An air cylinder lifts three wafer pins by 15 mm in an etch module. The pins' stem sits on an electrode that carries about 1 kV at 13.56 MHz, while the cylinder is earthed, so the link between them must insulate. Taking the cylinder's rod end as datum, the stem's end face is 238 mm above it on the same axis. Both ends have M6 female threads, 12 mm deep, and are joined by M6 × 20 studs. The cylinder can push with 173 N. At its lower end the link runs in an 18 mm hole in an earthed plate; the space is dry air. We need 30 a year.

Length is settled by the two end faces, 238 mm apart, which also puts plenty of surface between live and earthed metal. That leaves material and diameter.

PEEK insulates, turns cleanly and is stiff for a plastic. A slender plastic rod fails by buckling: at 12 mm diameter, π² × 3,600 MPa × 1,018 mm⁴ / 238² gives 640 N, 3.7 times the cylinder's push. At 10 mm it would be 310 N, less than twice. Twelve also leaves 3 mm of air all round in the earthed plate's hole.

Each end is faced, chamfered 0.5 mm and tapped M6, 15 mm deep, so a stud can sit 10 mm in with thread to spare. Around the thread 85 mm² remain, which the full push loads to 2 MPa. Both ends are alike, so it cannot be fitted upside down.

The model, in FreeCAD:

```python
"""Push rod."""

import FreeCAD as App
import Part
from FreeCAD import Vector

UP = Vector(0, 0, 1)
DOWN = Vector(0, 0, -1)
ORIGIN = Vector(0, 0, 0)
PITCH = {3: 0.5, 4: 0.7, 5: 0.8, 6: 1, 8: 1.25, 10: 1.5, 12: 1.75, 16: 2}
CORE = {3: 2.5, 4: 3.3, 5: 4.2, 6: 5, 8: 6.8, 10: 8.5, 12: 10.2, 16: 14}  # tap drills
LEAD_IN = 0.5
PIN_COLLAR_Z = 1064
PIN_CYLINDER = dict(bore=20, stroke=15, spare=0, side=36, length=52, pitch=22, screw=4, rod=10, flats=9, proud=6, thread=6, tip=-12, port=5, lock=0)
YOKE_Z = (630, 815)
YOKE_T = 15


def drill(shape, places, d, depth):
    """Holes that go in against each place's way; a tapped hole has its thread's major diameter."""
    for point, way in places:
        shape = shape.cut(Part.makeCylinder(d / 2, depth, point, way * -1))
    return shape


def tap(shape, places, m, depth):
    """Blind tapped holes: the core is drilled three pitches deeper than the thread."""
    shape = drill(shape, places, m, depth)
    return drill(shape, places, CORE[m], depth + 3 * PITCH[m])


d = 12
length = PIN_COLLAR_Z - 20 - (YOKE_Z[1] - YOKE_T + PIN_CYLINDER["proud"])
m = 6
thread = None

p = Part.makeCylinder(d / 2, length)
p = p.makeChamfer(LEAD_IN, [e for e in p.Edges if isinstance(e.Curve, Part.Circle)])
p = tap(p, [(ORIGIN, DOWN), (Vector(0, 0, length), UP)], m, thread or 2.5 * m)

result = p
Part.show(result)
```
